Positions are along the axle from the belt's middle.
- Fixed axle for a belt idler, drawn sideways by two M5 screws at ±26 mm to tension the belt.
- Idler runs on two 17 x 35 x 10 bearings, from 4 to 14 mm on each side. Inner rings are 22.8 mm outside. The idler's flanges have a 23.2 bore and turn further out, from 16 to 17 mm on each side.
- One wall has a blind slot 17.1 wide, from +20 to +32.2. The other has a slot 20.1 wide, from -20 to -36.8, where a cap closes it. The axle goes in from that side.
- A spacer fills the gap between the bearing at +14 and the wall.
- Belt load 2.0 kN, shared by both screws. The axle must not turn, or the screws lose their threads.
- -20 to 50 °C. 1,000 a year.

The load enters at the bearings' middles, 9 mm out, and leaves at the screws, 26 mm out. The bending moment is 1,020 N x 17 mm = 17 N m, which gives 36 MPa in a 17 mm axle. Strength isn't the limit, but the M5 cross threads each carry about 1 kN, so the axle is C45 steel.

The journal is 16.98 mm, a sliding fit for the bearings, and ends at 32. On the other side a 22 mm head starts at -14. Its shoulder bears on the inner ring only and clears the turning flange.

Two flats 20 mm apart on the head run in the 20.1 mm slot. They stop rotation and keep both cross threads facing the screws, even before tension is on. Overall length leaves 0.4 mm between the blind end and the cap.

It is turned in two chuckings, then the flats are milled and the threads tapped in a jig that holds it by them. The surface is blackened.

The part in CadQuery (millimetres):

```python
"""Idler axle."""

import math
import cadquery as cq

LEAD_IN = 0.5
IDLER_BEARING = (17, 35, 10)  # 6003, C3 clearance
IDLER_SHOULDER_L = 8
IDLER_BEARING_OUT = IDLER_SHOULDER_L / 2 + IDLER_BEARING[2]
AXLE_D, AXLE_HEAD_D, AXLE_FLATS, AXLE_NEAR, AXLE_FAR, CENTRE_DEPTH = 16.98, 22, 20, 32, 36.6, 3
TENSION_Y = 26


def turned(points):
    """A round piece from its half section (radius, z), revolved about z."""
    return cq.Workplane("XZ").polyline(points).close().revolve(360, (0, 0), (0, 1))


r, head, shoulder = AXLE_D / 2, AXLE_HEAD_D / 2, -IDLER_BEARING_OUT
axle = turned([
    (0, -AXLE_FAR),
    (head - LEAD_IN, -AXLE_FAR),
    (head, LEAD_IN - AXLE_FAR),
    (head, shoulder - LEAD_IN),
    (head - LEAD_IN, shoulder),
    (r, shoulder),
    (r, AXLE_NEAR - 1),
    (r - 1, AXLE_NEAR),
    (CENTRE_DEPTH * math.tan(math.radians(30)), AXLE_NEAR),
    (0, AXLE_NEAR - CENTRE_DEPTH),
])
axle = axle.intersect(cq.Workplane("XY").box(2 * AXLE_HEAD_D, AXLE_FLATS, 3 * AXLE_FAR))
axle = axle.cut(
    cq.Workplane("YZ")
    .pushPoints([(0, -TENSION_Y), (0, TENSION_Y)])
    .circle(5 / 2)
    .extrude(AXLE_HEAD_D, both=True)
)

result = axle
```
